Two level bars under a drone carry its battery tray, and the rear one also carries the hose. The order is 100 a year, both alike.

Datum: the bar's middle. At each side a printed joint holds the bar from 138 mm outward in a 16.1 mm bore. A leg stands 167 mm out at the bar's top. A lance frame is bonded round the bar at ±50 mm, in 16.2 mm holes. The tray sits on saddles with vertical M3 screws through the bar at 104 and 120 mm on both sides.

The rear bar takes up to 191 N down at its middle: the hose's 88 N hangs 14 mm ahead of it, and the hose's anchor pries against the tray. The tray's screws then pull up with 41.5 N on each side. Double this for gusts. It hangs in spray from the hose and nozzles.

A straight bar with a 16 mm outside is plain drawn tube, sawn to length and drilled in a jig. I choose 6061-T6, anodised against the cleaners.

It is 330 mm long, so each end stops at 165 mm. That fills 27 mm of the joint and stays clear of the leaning leg.

The bending is greatest in the middle: 95.5 N × 138 mm - 41.5 N × 26 mm = 12,100 N mm. A 1 mm wall has a section modulus of 166 mm³, which gives 73 MPa, or 146 MPa in gusts, about half of yield.

The four 3.4 mm holes go through top and bottom, where they weaken the tube most. They lie near the supports, though, where the bending moment is under a fifth of that in the middle.

The model, in build123d:

```python
"""Cross tube."""

from functools import cache
from build123d import *

SUB = Mode.SUBTRACT
CLEAR_M3 = 3.4
CROSS_D = 16
CROSS_WALL = 1
CROSS_L = 330
TRAY_SCREW_X = (104, 120)
ALONG_X = Rot(0, 90, 0)
CROSS_HOLES = [side * x for side in (-1, 1) for x in TRAY_SCREW_X]


@cache
def make_cross_tube():
    with BuildPart() as part:
        with Locations(ALONG_X):
            Cylinder(CROSS_D / 2, CROSS_L)
            Cylinder(CROSS_D / 2 - CROSS_WALL, CROSS_L, mode=SUB)
        with Locations(*[(x, 0) for x in CROSS_HOLES]):
            Cylinder(CLEAR_M3 / 2, 2 * CROSS_D, mode=SUB)
    return part.part


result = make_cross_tube()
```
